- At its lowest setting, the back of a weight bench rests on the frame through this piece, which must cushion it and not mark the paint.
- It is fixed under a folded steel prop, 40 mm wide and 20 mm deep. Datum: the prop's underside, 125 mm from its hinge, where there is a 4 mm pilot hole.
- The frame's top face lies below, 80 mm wide and flat over the middle 56 mm. The gap is 25 mm at 105 mm from the hinge and widens by 3° away from it.
- Steel parts on the frame leave 32 mm free toward the hinge and 69 mm away from it.
- The back's rails pass at each side, 93 mm apart.
- Load: 1.4 kN, let down by hand.
- It must not twist on the prop.
- 10,000 a year.

The piece must be soft, yet hold 1.4 kN, so it is a solid block of moulded rubber, 58 mm wide, 40 mm long and 25 mm high below the prop.

An arch through the middle leaves two legs, each 16 mm wide at the foot. They put the load near the edges of the frame's tube, where its side walls support it, and not on the thin middle of its top wall. The pressure is 1,400 / (2 x 16 x 40) = 1.1 MPa. The 3° slope leaves about 2 mm under the far end, which the rubber takes up as it is pressed.

Two lips rise 6 mm beside the prop, with 0.25 mm of play at each side, and stop the block from twisting. One tapping screw through a 5 mm hole then holds it. Its head sits in the arch under a 6 mm web, well above the frame. The section is constant along the length, with rounded corners, so the mould is simple.

The part in FreeCAD (millimetres):

```python
"""Bumper. Its lips straddle the prop; its two legs stand near the edges of the frame's tube."""

import FreeCAD as App
import Part
from FreeCAD import Vector

PROP = (40, 20, 1.5, 3)
PLAY = 0.25
BUMPER_W = 58
BUMPER_L = 40
BUMPER_H = 25
BUMPER_ARCH, BUMPER_WEB, BUMPER_LIP, BUMPER_HOLE = 26, 6, 6, 5

side, lip, arch = BUMPER_W / 2, PROP[0] / 2 + PLAY, BUMPER_ARCH / 2
half = [(lip, 0, 1), (lip, BUMPER_LIP, 1), (lip + BUMPER_LIP, BUMPER_LIP, 2), (side, 0, 0), (side, -BUMPER_H, 1), (arch, -BUMPER_H, 1), (arch - 2, -BUMPER_WEB, 4)]
rows = half + [(-u, v, r) for u, v, r in reversed(half)]

points = [Vector(u, -BUMPER_L / 2, v) for u, v, _ in rows]
profile = Part.Face(Part.makePolygon(points + points[:1]))
bumper = profile.extrude(Vector(0, BUMPER_L, 0))
for u, v, radius in rows:
    if radius:
        corner = Vector(u, 0, v)
        edge = min(bumper.Edges, key=lambda e: e.CenterOfMass.distanceToPoint(corner))
        bumper = bumper.makeFillet(radius, [edge])

hole = Part.makeCylinder(BUMPER_HOLE / 2, 2 * BUMPER_H, Vector(0, 0, -BUMPER_H))

result = bumper.cut(hole)
Part.show(result)
```
